At the far end of a linear axis a toothed belt turns round a free wheel. That wheel is yours.

The belt is HTD 3M, 9 mm wide, with its teeth inward. Its pitch line must run at a radius of 17.19 mm, so that both runs stay parallel to those of the driving pulley. The teeth reach 1.53 mm inside the pitch line. Measured from the face of the beam, the belt's middle lies at 6.5 mm. Two 625 bearings (5 x 16 x 5 mm) sit on an M5 axle screw, from 1 to 6 mm and from 7 to 12 mm, with a 1 mm washer between their inner rings. The screw clamps the inner rings.

The belt loads the axle with up to 120 N, at 170 rpm. Quantity: 300 a year.

The belt's teeth can run on a smooth tread, so the wheel needs none of its own. The tread's radius is 17.19 - 1.53 = 15.66 mm. Flanges 37.6 mm across and 1 mm thick leave 10 mm between them for the 9 mm belt. The wheel is 12 mm wide overall and clears the beam by 0.5 mm.

The bearings decide the inside. Each seat is 15.99 mm across, a light press on the outer ring, with a 0.4 mm lead-in. Between them stands a rib 0.8 mm thick. It is thinner than the 1 mm washer on purpose: when the axle is tightened, the force passes through the inner rings and the washer only. A rib thicker than the washer would press on the outer rings and load the balls sideways. So would pressing both outer rings home on this rib, since the washer holds the inner rings 0.2 mm further apart. The second bearing is therefore pressed in by both its rings at once, and only until its inner ring meets the washer.

It is turned from aluminium bar, with one seat bored from each side. Over 7 mm of metal lies under the tread, ample for 120 N.

The model, in CadQuery:

```python
"""X idler. A flanged wheel on two 625 bearings; the belt's teeth run on it.

z runs along the axle; z = 0 is the wheel's middle, 6.5 mm from the beam's face."""

import math
import cadquery as cq

FIT, LEAD_IN = 0.02, 0.4  # reamed over or under size; chamfer at a seat's mouth
PITCH, LAND, TOOTH, TEETH, FLANGE = 3, 0.38, 1.15, 36, 37.6  # HTD3M belt; land is measured from its pitch line
BEARING_625 = (5, 8.5, 16, 5)  # bore, inner ring, outside, width
X_IDLER_W = 12
X_IDLER_RIB = 0.8  # thinner than the washer between the inner rings, so the axle draws on those alone

tread = TEETH * PITCH / (2 * math.pi) - LAND - TOOTH
flange = FLANGE / 2
seat = (BEARING_625[2] - FIT / 2) / 2
half = X_IDLER_W / 2

# half section (radius, z), upper side
side = [
    (seat - 1, X_IDLER_RIB / 2),
    (seat, X_IDLER_RIB / 2),
    (seat, half - LEAD_IN),
    (seat + LEAD_IN, half),
    (flange, half),
    (flange, half - 1),
    (tread, half - 1),
]

idler = (
    cq.Workplane("XZ")
    .polyline(side + [(r, -z) for r, z in side[::-1]])
    .close()
    .revolve(360, (0, 0, 0), (0, 1, 0))
)

result = idler
```
